The electronics cabinet on a firefighting robot has an opening in its rear wall. This part closes it and carries the radio on its inner side. The datum is the opening's centre.

- The opening is 162 wide and 256 high, in a wall of 210 x 288.
- The wall has six M4 threads: 90 to either side, at mid height and 120 above and below.
- A flat rubber gasket, 1.5 thick, lies between.
- The radio weighs 0.42 kg, is 34 deep, and has feet for M5 at 112 above and 12 below the centre.
- It must keep out hose spray to IP65.
- It is opened only for repair, with hand tools.
- The robot is built 100 times a year.

Since it is opened only for repair, I leave out hinges and a latch and screw on a flat plate. It is 2 mm DC01, laser-cut to 202 x 284 with 4 mm corners, which keeps it inside the wall's outline. It overlaps the opening by 20 at the sides and 14 at top and bottom, and the gasket seals on that border.

Sixteen 4.5 holes take the screws, at most 60 apart along the border. Six match the wall's threads. The other ten are four at 90 to either side, 60 above and below, and six at the middle and 60 to either side, 135 above and below. I ask the wall's designer for ten more M4 threads there, and the gasket's designer for ten more 4.5 holes. Midway between screws 2 mm sheet presses the gasket least, so I would watch those places in the spray test.

With six screws alone, 120 apart along the sides and 180 apart across the top and bottom, the door would miss IP65. Medium-hard rubber squeezed by a fifth, 0.3, pushes back with about 0.7 MPa, or 10 N per mm along the 14 wide border. Even if half the door bent as one beam, 142 wide, that would bow it by 7 between the corner screws, and the sides would bow too far as well. Half the door is too kind a beam to prove that 60 apart is enough, so I take the 14 wide border alone, running on over its screws: 10 x 60^4 / (384 x 210,000 x 9.3) gives a bow of 0.17, less than the squeeze of 0.3. The top and bottom need three screws each between the corner ones: with two, the 210 of border round the corners would leave runs of 70 or more, which bow by at least 0.32.

Two 5 mm holes, at 112 and -12, take M5 studs pressed in from outside. The radio then comes away with the door, and its nuts are reached on the bench. At 0.42 kg it doesn't call for thicker sheet.

The model, in OpenSCAD:

```openscad
// Cabinet door.

$fn = 96;

DECK_Z = 485;
CABINET_X = 105;
CABINET_TOP = 773;
CABINET_T = 2;
SIDES = [1, -1];
eps = 0.01;

DOOR = [2 * CABINET_X - 8, CABINET_TOP - DECK_Z - 4];
DOOR_SCREWS = [
    for (s = SIDES, k = [-2:2]) [s * (CABINET_X - 15), k * 60],
    for (s = SIDES, k = [-1:1]) [k * 60, s * 135]
];  // at most 60 apart along the gasket
RADIO_Y = 50;
RADIO = [90, 110, 34];
RADIO_FEET = [for (s = SIDES) [0, RADIO_Y + s * (RADIO[1] / 2 + 7)]];

module plate(size, radius) {
    offset(r = radius)
        offset(delta = -radius)
            square(size, center = true);
}

module drill(d, places, depth) {
    for (p = places)
        translate([p[0], p[1], -eps])
            cylinder(d = d, h = depth + 2 * eps);
}

difference() {
    linear_extrude(CABINET_T)
        plate(DOOR, 4);
    drill(4.5, DOOR_SCREWS, CABINET_T);
    drill(5, RADIO_FEET, CABINET_T);
}
```
